The electronics in the back of a prosthetic hand need a cover that a child can pull off without tools. It also carries two decorative armour pieces. X runs from the palm's rear face, Y from the centre line, Z from the wrist's axis.

- The palm is 71 mm long with its top at Z 11, and from X 50.6 at Z 10.1. Plugs on the board reach Z 14.5.
- From X 17 to 46 the palm's sides are at Y ±27.2, with a groove 0.6 mm deep at Z -3.6, from X 19 to 33. From X 46 the knuckles are 62 mm wide.
- At (56, ±15) the palm has round seats, 11 mm across, with floors at Z 10 and raised rims up to Z 11. In each a 6 mm steel disc stands up to Z 10.9. Magnets of 8 x 3 mm are to pull on these.
- The armour pieces are glued on and rest at Z 21.4: one at (8, 0) and (26, 0), the other at (42, ±7). The latter also has two plugs, 7.2 mm across, which reach down to Z 14 at (56, ±15).
- Four 0.8 mm cords leave over the front edge at Y ±7.5 and ±22.5.
- Knocks and sweat are daily.
- 100 a year.

The cover is a thin ABS dome with a 1.6 mm wall, printed solid on its skirts. Its inside stays more than 2 mm above the plugs.

Two posts of 10.6 mm stand in the palm's round seats and locate it. Each takes a magnet from above, down to a lip 0.9 mm thick. The steel disc comes up through the lip and meets the magnet directly, since a gap would cost much of the pull. The lip also keeps the magnet from being drawn out. Above, its well is open: the magnet is glued in, and the front armour piece's plug then shuts it in, since swallowed magnets can injure a child badly.

Magnets at the front alone would let the rear lift. The skirts therefore reach down into the palm's waist, and a bead in each catches 0.4 mm behind the groove's edge. The thin skirts spring apart when a child pulls. Near Z 9, where they pass the palm's rounded edges, their wall is only 0.9 mm. Sprung out by 0.4 mm they bear about 9 MPa there, and printed ABS bears some 20 MPa across its layers.

Four pads, 9 mm across, carry the armour at Z 21.4. The two on the centre line go on as 6 mm pegs, which locate their piece. Notches of 2 x 1.2 mm in the front edge let the cords through.

The part in FreeCAD (millimetres):

```python
"""Back shell."""

import math
import FreeCAD as App
import Part
from FreeCAD import Vector

SIDES = (-1, 1)
SKIRT_Z = -6  # a cover on the palm's other side reaches up to here
SHELL_ROWS = [(0, 29, 18.6), (16, 29, 20), (34, 29.2, 20), (52, 31, 18.8), (63, 32, 17.2), (71, 32, 15.4)]
SHELL_FULL, SHELL_WALL, FLAP_WALL = 4, 1.6, 1.2
SHELL_RIDGE, SHELL_RIDGE_H = [(49, 4, 18.6), (56, 6.6, 19.6), (64, 7.2, 18.8), (72, 7, 16.2)], 7  # over the two middle knuckles: (x, half width, top)
SHELL_MAGNET, MAGNET_PLAY, MAGNET_LIP, KEEPER_D = (8, 3), 0.1, 0.9, 6
PAD_D, PAD_Z = 9, 21.4  # pads on the shell for the armour pieces: the plate on the centre line, and the frame in front of it
PAD_PEG = (6, 4)
SHELL_POST_D = 10.6
PLATE_PADS = [(8, 0), (26, 0)]
FRAME_PADS = [(42, -7), (42, 7)]
SHELL_MAGNETS, SEAT_DEEP = [(56, -15), (56, 15)], 1  # their posts stand in two round seats of the palm
SKIRT_BEAD = ((20, 32), -3.6, 0.4)  # inside each skirt, it snaps into a groove of the palm: x, z, depth
PLAY = 0.2  # between printed pieces that slide together
EXTENSOR_NOTCH = (2, 1.2)  # width, height
FINGER_PITCH = 15
FINGERS = {name: (k - 1.5) * FINGER_PITCH for k, name in enumerate(("index", "middle", "ring", "little"))}
PALM_L, PALM_TOP, PALM_BOTTOM, PALM_EDGE, BLOCK_EDGE = 71, 11, -14.8, 3, 4.8
PALM_WAIST = 27.2
PALM_BLOCK = 31
EARS_TO, BLOCK_FROM, KNUCKLES_FROM = 17, 46, 57


def polar(radius, angle):
    return radius * math.cos(math.radians(angle)), radius * math.sin(math.radians(angle))


def superellipse(angle, full):
    """The point of the unit superellipse in that direction."""
    c, s = polar(1, angle)
    return polar((abs(c) ** full + abs(s) ** full) ** (-1 / full), angle)


def spline(points, start, end):
    """The cubic spline through points at the parameters 0, 1, 2..., with the derivatives start and end at its ends."""
    last = len(points) - 1
    slopes = [start] + [Vector(0, 0, 0)] * (last - 1) + [end]
    for _ in range(40):  # each round brings the inner slopes closer to equal curvature on both sides
        for k in range(1, last):
            slopes[k] = ((points[k + 1] - points[k - 1]) * 3 - slopes[k - 1] - slopes[k + 1]) * 0.25
    poles = [points[0], points[0] + start * (1 / 3)]
    for k in range(1, last):
        poles.append(points[k] * 2 + slopes[k] * (2 / 3) - points[k + 1] + slopes[k + 1] * (1 / 3))
    poles += [points[-1] - end * (1 / 3), points[-1]]
    curve = Part.BSplineCurve()
    curve.buildFromPolesMultsKnots(poles, [4] + [1] * (last - 1) + [4], [float(k) for k in range(last + 1)], False, 3)
    return curve


def arch(x, half, high, full, base=0):
    """A half section across X that stands on z = base."""
    unit = [superellipse(a, full) for a in range(0, 181, 15)]
    points = [Vector(x, half * u, base + high * v) for u, v in unit]
    rise = Vector(0, 0, high) * math.radians(15)
    bow = spline(points, rise, rise * -1)
    return Part.Wire([bow.toShape(), Part.LineSegment(points[-1], points[0]).toShape()])


def oval(x, y, half, top, bottom):
    """A closed section across X, centred on y: half as wide, from bottom to top."""
    mid = (top + bottom) / 2
    unit = [polar(1, a) for a in range(-90, 270, 15)]
    points = [Vector(x, y + half * u, mid + v * (top - mid)) for u, v in unit]
    curve = Part.BSplineCurve()
    curve.interpolate(Points=points, PeriodicFlag=True, Parameters=[float(k) for k in range(len(points) + 1)])
    return Part.Wire([curve.toShape()])


def loft(sections):
    return Part.makeLoft(sections, True, False, False, 8)


def span(x, y, z):
    """A box between two values along each axis."""
    return Part.makeBox(x[1] - x[0], y[1] - y[0], z[1] - z[0], Vector(x[0], y[0], z[0]))


def bore(a, b, d):
    """A round hole or a boss from a to b."""
    way = Vector(*b) - Vector(*a)
    return Part.makeCylinder(d / 2, way.Length, Vector(*a), way)


def dome(rows, full, base, grow=0):
    """A body of arches that stand on z = base, larger all round by grow."""
    ends = {0: -grow, len(rows) - 1: grow}
    return loft([arch(x + ends.get(k, 0), half + grow, crown - base + grow, full, base) for k, (x, half, crown) in enumerate(rows)])


def bar_x(x, half, z, radius):
    """A bar along X with round long edges."""
    bar = span(x, (-half, half), z)
    return bar.makeFillet(radius, [e for e in bar.Edges if e.BoundBox.XLength > 1])


def side_rails(x, section):
    """A polygon of (y, z), on both sides of the arm, drawn along X."""
    rails = []
    for side in SIDES:
        corners = [Vector(x[0], side * y, z) for y, z in section]
        rails.append(Part.Face(Part.makePolygon(corners + corners[:1])).extrude(Vector(x[1] - x[0], 0, 0)))
    return rails


def shell_flap():
    """It reaches down over the knuckle block on the thumb's side, which is -Y."""
    wall = FLAP_WALL + PLAY
    flap = bar_x((BLOCK_FROM - wall, KNUCKLES_FROM), PALM_BLOCK + wall, (PALM_BOTTOM, PALM_TOP + wall), BLOCK_EDGE + wall)
    return flap.common(span((0, PALM_L), (-40, -PALM_WAIST + 1), (SKIRT_Z + 1, PALM_TOP + 3)))


SEAT_Z = PALM_TOP - SEAT_DEEP
MAGNET_Z = SEAT_Z + MAGNET_LIP

base = SKIRT_Z + PLAY
shell = dome(SHELL_ROWS, SHELL_FULL, base)
for y in (FINGERS["middle"], FINGERS["ring"]):
    shell = shell.fuse(loft([oval(x, y, half, top, top - SHELL_RIDGE_H) for x, half, top in SHELL_RIDGE]))
shell = shell.cut(span((PALM_L, PALM_L + 2), (-40, 40), (-10, 30)))
for x, y in PLATE_PADS + FRAME_PADS:
    shell = shell.fuse(bore((x, y, PALM_TOP), (x, y, PAD_Z), PAD_D))
for x, y in PLATE_PADS:
    shell = shell.fuse(bore((x, y, PAD_Z), (x, y, PAD_Z + PAD_PEG[1]), PAD_PEG[0]))
cavity = dome(SHELL_ROWS, SHELL_FULL, base, -SHELL_WALL)
for x, y in SHELL_MAGNETS:
    cavity = cavity.cut(bore((x, y, PALM_TOP), (x, y, PAD_Z), SHELL_POST_D))
shell = shell.cut(cavity)
# Its skirts reach down into the palm's waist, and locate it
for x in ((-1, EARS_TO + PLAY), (BLOCK_FROM - PLAY, PALM_L + 1)):
    shell = shell.cut(span(x, (-40, 40), (base - 1, PALM_TOP)))
shell = shell.fuse(shell_flap())
shell = shell.cut(bar_x((BLOCK_FROM - PLAY, PALM_L), PALM_BLOCK + PLAY, (PALM_BOTTOM, PALM_TOP), BLOCK_EDGE))
shell = shell.cut(bar_x((0, BLOCK_FROM), PALM_WAIST + PLAY, (PALM_BOTTOM, PALM_TOP + PLAY), PALM_EDGE + PLAY))
for x, y in SHELL_MAGNETS:
    shell = shell.fuse(bore((x, y, SEAT_Z), (x, y, PALM_TOP + 1), SHELL_POST_D))
    shell = shell.cut(bore((x, y, MAGNET_Z), (x, y, PAD_Z), SHELL_MAGNET[0] + MAGNET_PLAY))
    shell = shell.cut(bore((x, y, SEAT_Z), (x, y, MAGNET_Z), KEEPER_D + 2 * PLAY))
x, z, deep = SKIRT_BEAD
for rail in side_rails(x, [(PALM_WAIST - deep, z), (PALM_WAIST - deep + 1.2, z - 1.2), (PALM_WAIST - deep + 1.2, z + 1.2)]):
    shell = shell.fuse(rail)
for y in FINGERS.values():  # for the extensor cords
    shell = shell.cut(span((PALM_L - 4, PALM_L + 1), (y - EXTENSOR_NOTCH[0] / 2, y + EXTENSOR_NOTCH[0] / 2), (PALM_TOP - 1, PALM_TOP + EXTENSOR_NOTCH[1])))

result = shell.removeSplitter()
Part.show(result)
```
